- Brings the cable into a linear motor, holds it while the motor accelerates at 45 m/s², and earths its screen.
- Datum: the cable's axis at the housing's rear face; x across, y rearward, z up.
- Housing: for y < 0 the roof's underside is at z = 2.3, with M3 threads at x ±5, y = -4.5. The machine's carriage is bolted on the roof and travels with it; its underside is at z = 6.8.
- Inside the housing, other parts and the roof's shoulder leave room from x = -9.5 to 9.4, and forward to y = -11.
- Cable: 9.6 mm. Its jacket ends at y = 2.5, with the screen folded back over 4.5 mm, 10 mm across. Four cores and a signal pair go on into the motor.
- A saddle closes from below on the plane z = 0, behind y = 4.8, with M2.5 screws at x ±6.7, y = 7.8.
- A second lead, 3.4 mm, comes in from +x at y = 2, z = -4.2.
- Resin is cast round the inner end.
- 1,500 a year.

Screen and housing have to meet metal to metal, so the block is aluminium and stays bare. It is milled from 6061 bar, with the cross holes drilled in a jig.

It is 18 mm wide, which fits between the neighbours. An inner step reaches 8 mm under the roof and takes two M3 screws from below. The outer part rises to z = 6.6, 0.2 mm under the carriage.

The cable's seat is bored in four steps. A 10 mm bore takes the folded screen as far as y = 4.8. The same bore under the saddle wouldn't press on it: the screen is 10 mm across too, and the saddle stops on the block, so the earth would hang on a chance touch. Behind y = 4.8 the bore therefore comes down to 9.6 mm, which squeezes the last 2.2 mm of the screen by 0.2 mm all round. The saddle's designer is asked for the same 9.6 mm bore. Then an 8.6 mm rib, 1.2 mm long, sinks 0.5 mm into the jacket and holds the pull. Last comes a 9.4 mm mouth, flared so that the jacket doesn't bend over an edge. Below the axis the block is cut away behind y = 4.8 for the saddle, whose screws have threads 4.5 mm deep.

A window 5.2 mm wide passes the cores, and resin can fill it round them. The second lead joins them by a 3.6 mm hole in the side. Each flank has a shallow scallop.

The part in CadQuery (millimetres):

```python
"""Exit block."""

import cadquery as cq

CLEAR = {2: 2.2, 2.5: 2.7, 3: 3.4, 4: 4.5, 5: 5.5}  # clearance holes
PITCH = {2: 0.4, 2.5: 0.45, 3: 0.5, 5: 0.8}  # coarse threads
LEAD_IN = 0.3  # chamfer at the mouth of a seat
PLATE_T = 4
COVER_T = 4.3
AIR_GAP, MOUNT_H = 0.5, 40
COIL_Z = PLATE_T + COVER_T + AIR_GAP
HOUSING_H = MOUNT_H - COIL_Z
ROOF = 4.5
CEILING = HOUSING_H - ROOF
SMALL_SCREW = 2.5
CABLE_D = 9.6
EXIT_Z = 24.4
EXIT_W, EXIT_OUT, EXIT_UP = 18, 10.5, 6.6
EXIT_IN, EXIT_DOWN, EXIT_STEP = 8, 9.7, CEILING - EXIT_Z
EXIT_SCREWS = [(-5, -4.5), (5, -4.5)]
SCALLOP_R, SCALLOP_DEPTH, SCALLOP_Y = 3.5, 1.3, 3.6
WINDOW_W, WINDOW_LOW, WINDOW_HIGH = 5.2, -7.5, 4.9  # way for the cores
CLAMP_Y = 4.8
CLAMP_THREAD = 4.5
CLAMP_SCREWS = [(-6.7, 7.8), (6.7, 7.8)]
JACKET_Y, SCREEN_D, SCREEN_L = 2.5, 10, 4.5
PRESS_D = CABLE_D  # under the saddle the bore is closer than the folded screen, and presses on it; the saddle needs the same
GRIP_D, GRIP_L, MOUTH_D, MOUTH_EDGE = CABLE_D - 1, 1.2, CABLE_D - 0.2, 0.6
GRIP_Y = JACKET_Y + SCREEN_L
LEAD_HOLE = 3.6
LEAD_Y = 2
LEAD_Z = 20.2


def blind_thread(body, places, d, depth):
    """Tapped holes going up from z = 0 at the given places, drilled two pitches deeper."""
    at = cq.Workplane("XY").pushPoints(places)
    thread = at.circle(d / 2).extrude(depth)
    drill = at.circle((d - PITCH[d]) / 2).extrude(depth + 2 * PITCH[d])
    return body.cut(thread).cut(drill)


def cable_seat():
    """Room for the folded screen, the gripping rib and the flared mouth."""
    screen, press, rib, mouth = SCREEN_D / 2, PRESS_D / 2, GRIP_D / 2, MOUTH_D / 2
    return (
        cq.Workplane("XY")
        .polyline([
            (0, JACKET_Y), (screen, JACKET_Y), (screen, CLAMP_Y), (press, CLAMP_Y),
            (press, GRIP_Y), (rib, GRIP_Y), (rib, GRIP_Y + GRIP_L), (mouth, GRIP_Y + GRIP_L),
            (mouth, EXIT_OUT - MOUTH_EDGE), (mouth + MOUTH_EDGE, EXIT_OUT), (0, EXIT_OUT),
        ])
        .close()
        .revolve(360, (0, 0, 0), (0, 1, 0))
    )


def make_exit_block():
    block = (
        cq.Workplane("YZ")
        .polyline([
            (-EXIT_IN, -EXIT_DOWN), (EXIT_OUT, -EXIT_DOWN), (EXIT_OUT, EXIT_UP),
            (0, EXIT_UP), (0, EXIT_STEP), (-EXIT_IN, EXIT_STEP),
        ])
        .close()
        .extrude(EXIT_W / 2, both=True)
    )
    scallops = (
        cq.Workplane("XY", origin=(0, SCALLOP_Y, 0))
        .rarray(EXIT_W + 2 * (SCALLOP_R - SCALLOP_DEPTH), 1, 2, 1)
        .circle(SCALLOP_R)
        .extrude(EXIT_UP)
    )
    window = (
        cq.Workplane("XZ", origin=(0, JACKET_Y, 0))
        .center(0, (WINDOW_LOW + WINDOW_HIGH) / 2)
        .slot2D(WINDOW_HIGH - WINDOW_LOW, WINDOW_W, 90)
        .extrude(JACKET_Y + EXIT_IN)
    )
    clamp_room = cq.Workplane("XY", origin=(0, CLAMP_Y, -EXIT_DOWN)).box(
        EXIT_W, EXIT_OUT, EXIT_DOWN, centered=(True, False, False)
    )
    block = block.cut(scallops).cut(window).cut(cable_seat()).cut(clamp_room)
    block = blind_thread(block, CLAMP_SCREWS, SMALL_SCREW, CLAMP_THREAD)
    return (
        block
        .copyWorkplane(cq.Workplane("XY", origin=(0, 0, EXIT_STEP)))
        .pushPoints(EXIT_SCREWS)
        .hole(CLEAR[3])
        .copyWorkplane(cq.Workplane("YZ", origin=(EXIT_W / 2, 0, 0)))
        .pushPoints([(LEAD_Y, LEAD_Z - EXIT_Z)])
        .cskHole(LEAD_HOLE, LEAD_HOLE + 2 * LEAD_IN, 90, depth=EXIT_W / 2)
    )


result = make_exit_block()
```
